We need 200,000 round ear pieces a year for the head of a toy robot, two for each head. The head is a plastic shell of two halves, front and back, that meet in a plane through the ears' common axis; along that axis, measured from the middle of the head, each side has a 5.2 mm hole through a wall whose inner face lies 13.3 mm out or more, and a seat 16.8 mm across at 15.1 to 15.35 mm. Inside, the space is free down to 10.5 mm from the middle, and the ear may be pulled outward with 90 N, as in a toy safety test, and must survive falls on its face.

The head splits through the hole, so the ear can be laid in one half and trapped by the other. It is a button: a disc 16.4 mm across outside, a neck 4.9 mm thick through the hole, and an 8 mm head behind the wall. Nothing has to snap or be glued.

The neck is cored with a 2.6 mm hole from inside, which tapers inward and leaves a wall of at least 1.19 mm and a section of 13.8 mm². A pull of 90 N gives 90 / 13.8 = 6.5 MPa there, well within ABS. The head behind the wall is the weaker place. It is 1.3 mm thick and bears near its rim, 1.25 mm out from the neck, whose girth is 15.4 mm: 90 × 1.25 / (15.4 × 1.3² / 6) = 26 MPa in bending, against some 40 MPa at which ABS yields. That would hold if the wall bore all round, but it is curved and meets the rim mainly in front and behind. If half the girth works, the stress is 52 MPa, and the head yields. It must therefore be 2 mm thick: the heights 11.7 and 11.8 in the profile become 11 and 11.1, which the free space allows. Half the girth then bears 90 × 1.25 / (7.7 × 2² / 6) = 22 MPa. How much of it really works is an estimate, so the first mouldings should be pulled with 90 N in a real head. The disc stands almost 4 mm proud and has rounded edges.

The neck is an undercut along the axis, so the mould parts through the axis, and a slide forms the core. The price is a fine line across the visible face. Around the core the disc is over 3 mm thick, so it cools slowly and may sink a little.

The model, in FreeCAD:

```python
"""Ear cap."""

import math
import FreeCAD as App
import Part
from FreeCAD import Vector

DRAFT = 1
EAR_D = 16.4
EAR_X = (15.4, 19.2)


def outline(corners):
    """A closed wire through corners (radius, height, corner radius) on the XZ plane."""
    points, rounds = [Vector(c[0], 0, c[1]) for c in corners], []
    for before, here, after, corner in zip([points[-1], *points], points, [*points[1:], points[0]], corners):
        come, go = (here - before).normalize(), (after - here).normalize()
        radius = corner[2] if len(corner) > 2 else 0
        if not radius:
            rounds.append((here, here, here))
            continue
        turn = come.getAngle(go)
        inward = (go - come).normalize()
        reach, bulge = radius * math.tan(turn / 2), radius / math.cos(turn / 2) - radius
        rounds.append((here - come * reach, here + inward * bulge, here + go * reach))
    edges = []
    for (start, middle, end), following in zip(rounds, [*rounds[1:], rounds[0]]):
        if (end - start).Length > 1e-6:
            edges.append(Part.Arc(start, middle, end).toShape())
        if (following[0] - end).Length > 1e-6:
            edges.append(Part.LineSegment(end, following[0]).toShape())
    return Part.Wire(edges)


def slope(height, angle=DRAFT):
    return abs(height) * math.tan(math.radians(angle))


def turned(profile):
    """A revolve of profile (radius, height, corner radius) about the Z axis."""
    return Part.Face(outline(profile)).revolve(Vector(0, 0, 0), Vector(0, 0, 1), 360)


def boss(d, start, end, draft=DRAFT):
    """A round boss or pocket, d across at start, that narrows toward its end."""
    return Part.makeCone(d / 2, d / 2 - slope(end - start, draft), end - start, Vector(0, 0, start))


inner, outer = EAR_X
ear = turned([
    (0, 11.7),
    (4, 11.8, 0.3),
    (4, 13, 0.3),
    (2.45, 13.05),
    (2.45, inner),
    (EAR_D / 2, inner + 0.12, 0.4),
    (EAR_D / 2, outer - 1.5, 0.8),
    (EAR_D / 2 - 2, outer - 0.3, 2),
    (0, outer),
])
ear = ear.cut(boss(2.6, 11, outer - 1.8))

result = ear
Part.show(result)
```
